- Carries the rubber tyre of a driven wheel, 400 a year.
- Datum: the tyre's middle plane, z = 0, positive outward.
- Tyre: 200 mm outside, 44 mm wide, 8 mm thick, moulded and bonded onto the rim.
- Axle: a flange 88 mm across with its face at z = 6, six M6 threads on a 72 mm circle, and a 55.95 mm spigot that runs on to z = 22.
- The axle's fixed bearing housing, 60 mm across, comes from inboard as far as z = −8. The rim must turn freely round it.
- Load: 1.1 kN radial; 69 N m peak torque.
- Indoor concrete, dust and wet patches. The wheel comes off from outside.

To keep the bearings close under the tyre, the housing reaches into the wheel. So the rim is a dish: a ring of 184 mm outside and 164 mm inside, and an 8 mm web set outward, from z = 6 to 14. The housing enters the ring by 14 mm. A web in the middle plane would leave no room for the axle's flange where it stands.

A 56 mm bore on the axle's spigot centres the wheel and carries the radial load. The torque comes to 69/0.036 = 1.9 kN at the screw circle, about 320 N per screw, which clamping friction can hold.

The rim is turned from a sawn slug of 6061-T6, which needs no casting pattern for 400 a year. The six 6.6 mm holes are drilled in a jig. The tyre seat and spigot bore stay free of powder, for the bond and the fit. So do both faces of the web inside 88 mm, where the flange and the screw heads bear: powder creeps under load, and the short screws would lose their clamping force.

CAD program (FreeCAD, mm):

```python
"""Wheel rim."""

import math
import FreeCAD as App
import Part
from FreeCAD import Vector

CLEAR = {3: 3.4, 4: 4.5, 5: 5.5, 6: 6.6, 8: 9}  # ISO 273 medium
LEAD_IN = 0.5  # chamfer where no other size is given; the rim's are 1
WHEEL_D = 200
WHEEL_W = 44
TYRE_T = 8
SPIGOT_D = 56
WHEEL_CIRCLE = 72
WEB_Z, RIM_BORE = (6, 14), 164


def sind(angle):
    return math.sin(math.radians(angle))


def cosd(angle):
    return math.cos(math.radians(angle))


def drills(places, d, depth):
    """Round tools that reach from each place along its -z."""
    return [Part.makeCylinder(d / 2, depth, place - Vector(0, 0, depth)) for place in places]


def turned(profile):
    """A solid of revolution about z from (diameter, z) corners."""
    points = [Vector(d / 2, 0, z) for d, z in profile]
    face = Part.Face(Part.makePolygon(points + points[:1]))
    return face.revolve(Vector(0, 0, 0), Vector(0, 0, 1), 360)


def ring(d, count, start=0):
    return [(d / 2 * cosd(start + k * 360 / count), d / 2 * sind(start + k * 360 / count)) for k in range(count)]


def at(points, z=0):
    return [Vector(x, y, z) for x, y in points]


def chamfered(profile, size=LEAD_IN):
    """A turned profile whose corners that carry a third number, 1, are broken by size."""
    corners = []
    for before, (d, z, *broken), after in zip([profile[-1], *profile], profile, [*profile[1:], profile[0]]):
        for other in (before, after) if broken else ():
            way = Vector((other[0] - d) / 2, other[1] - z, 0)
            way.normalize()
            corners.append((d + 2 * size * way.x, z + size * way.y))
        corners += [] if broken else [(d, z)]
    return corners


WHEEL_SCREWS = ring(WHEEL_CIRCLE, 6, 30)
RIM_D = WHEEL_D - 2 * TYRE_T
RIM_PROFILE = chamfered([
    (SPIGOT_D, WEB_Z[0], 1), (RIM_BORE, WEB_Z[0]), (RIM_BORE, -WHEEL_W / 2, 1), (RIM_D, -WHEEL_W / 2), (RIM_D, WHEEL_W / 2), (RIM_BORE, WHEEL_W / 2, 1), (RIM_BORE, WEB_Z[1]), (SPIGOT_D, WEB_Z[1])], 1)


def make_wheel_rim():
    rim = turned(RIM_PROFILE)
    return rim.cut(drills(at(WHEEL_SCREWS, WEB_Z[1]), CLEAR[6], WEB_Z[1] - WEB_Z[0]))


result = make_wheel_rim()
Part.show(result)
```
